Inside the hollow rear beam of a spraying drone, one insulating base holds the 78 V power distribution. We need 200 a year. Datum: middle of the beam's inner wall; x along the beam, y down, z toward the service window.

- Beam: M5 screws from behind, through the wall, at x ±54, y 0.
- Window: 268 × 39 mm; everything enters through it.
- Two live bars at y ±11, x −115 to −15, backs at z 18.6. Each takes an M4 screw at x −96.5. Behind them stand screw heads, 10 across and 6 high, at x −73 and −57, and nuts, 11 across, at x −108 and −22.
- Circuit board from x −40 to 88, back at z 9. M3 screws at (−33.5, 0), (12, ±14), (83, 0). Fuses behind it need 48 × 17 × 7 around (−6, −2.5); two pins at (43.5 and 48.5, 13.5) need 3.
- Damp air, warm bars, lasting screw tension.

The base must insulate, and also hold threads beside warm copper without creeping. Phenolic laminate does both and mills cleanly from plate.

It has two levels. From x −102 to −42 it is 18.6 mm thick and carries the bars; from there to x 90 it is 9 mm thick and carries the board. The left end stops 0.5 mm short of the nuts at x −108. At 37 mm high it passes the 39 mm window with 1 mm to spare on each side.

Wells of 12 mm diameter, 6.5 mm deep, clear the live screw heads and leave 12.1 mm of laminate to the beam. The fuses' pocket is 7.2 mm deep, so 1.8 mm still insulates them.

The screws that hold base, bars and board go into threads cut in the laminate. The M5 at x −54 is blind, because it sits in the thick part, behind the live bars. The one at x 54 goes through the thin part.

CAD program (build123d, mm):

```python
"""Hub carrier."""

from dataclasses import dataclass, replace
from build123d import *

CARRIER_X, CARRIER_STEP, CARRIER_H, CARRIER_T, CARRIER_SCREW = (-102, 90), -42, 37, 9, 54
BOARD_T = 1.6
FUSE_X, FUSE_Y, FUSE_ROOM = -6, (-6.5, 1.5), (48, 17, 7.2)  # two 6.3 x 32 ceramic fuses hang under the board, in a pocket of the carrier
HUB_POST_L = 8
BAR_Z = 11
BAR_FOOT = 31.5
BAR_SCREW = 8
BAR_BACK = CARRIER_T + BOARD_T + HUB_POST_L
INLET_X = -65
COARSE = {3: 0.5, 4: 0.7, 5: 0.8, 6: 1, 8: 1.25, 10: 1.5}
Z = Vector(0, 0, 1)
BOTH = (1, -1)


@dataclass
class Holes:
    """Holes of one size and direction. at: their mouths; kind: drilled, flat (bottomed), reamed or tapped."""
    name: str
    at: list
    along: Vector
    d: float
    depth: float
    kind: str = "drilled"
    blind: bool = False
    fine: float = 0
    lead: float = 0

    @property
    def pitch(self):
        return self.fine or COARSE[self.d]

    @property
    def drill_depth(self):
        return self.depth + (3 * self.pitch if self.kind == "tapped" and self.blind else 0)

    def mapped(self, move):
        """The same holes, turned or mirrored about the origin."""
        return replace(self, at=[move(Vector(p)) for p in self.at], along=move(self.along))

    def seats(self, above=0):
        return [seat(Vector(p) - self.along * above, -self.along) for p in self.at]


def seat(at, up):
    return Location(Plane(at, z_dir=up))


def drill(*groups):
    """Cuts the holes in the piece that is being built."""
    for h in groups:
        tool = Solid.make_cylinder(h.d / 2, h.depth)
        if h.drill_depth > h.depth:
            tool = tool.fuse(Solid.make_cylinder((h.d - h.pitch) / 2, h.drill_depth))
        if h.lead:
            tool = tool.fuse(Solid.make_cone(h.d / 2 + h.lead, h.d / 2, h.lead))
        with Locations(*[seat(p, h.along) for p in h.at]):
            add(tool, mode=Mode.SUBTRACT)


def span(x0, x1, y0, y1, radius=0, mode=Mode.ADD):
    """A rectangle between two pairs of limits, in the sketch that is being built."""
    with Locations(((x0 + x1) / 2, (y0 + y1) / 2)):
        RectangleRounded(abs(x1 - x0), abs(y1 - y0), radius, mode=mode) if radius else Rectangle(abs(x1 - x0), abs(y1 - y0), mode=mode)


HUB_SCREWS = [(INLET_X + BAR_FOOT, 0), (12, 14), (12, -14), (83, 0)]
PLUG_ROW = 13.5
PUMP_PLUG_X = 46
CARRIER_THREADS = [Holes("beam screw", [(s * CARRIER_SCREW, 0, 0)], Z, 5, CARRIER_T, "tapped", blind=s < 0) for s in BOTH]
CARRIER_HOLES = [Holes("heads of the inlet's screws", [(INLET_X + a * BAR_SCREW, b * BAR_Z, BAR_BACK) for a in BOTH for b in BOTH], -Z, 12, 6.5, "flat"),
                 Holes("bars", [(INLET_X - BAR_FOOT, s * BAR_Z, BAR_BACK) for s in BOTH], -Z, 4, 9.5, "tapped", blind=True),
                 Holes("board", [(x, y, CARRIER_T) for x, y in HUB_SCREWS], -Z, 3, CARRIER_T, "tapped"),
                 Holes("pins of the pump's plug", [(PUMP_PLUG_X + s * 2.5, PLUG_ROW, CARRIER_T) for s in BOTH], -Z, 4, 3, "flat")]

with BuildPart() as carrier:
    with BuildSketch():
        span(*CARRIER_X, -CARRIER_H / 2, CARRIER_H / 2, 3)
    extrude(amount=BAR_BACK)
    with BuildSketch(Plane.XY.offset(CARRIER_T)):
        span(CARRIER_STEP, CARRIER_X[1], -CARRIER_H, CARRIER_H)
    extrude(amount=BAR_BACK, mode=Mode.SUBTRACT)
    with BuildSketch(Plane.XY.offset(CARRIER_T)):
        with Locations((FUSE_X, sum(FUSE_Y) / 2)):
            RectangleRounded(*FUSE_ROOM[:2], 3.2)
    extrude(amount=-FUSE_ROOM[2], mode=Mode.SUBTRACT)
    drill(*CARRIER_THREADS, *CARRIER_HOLES)

result = carrier.part
```
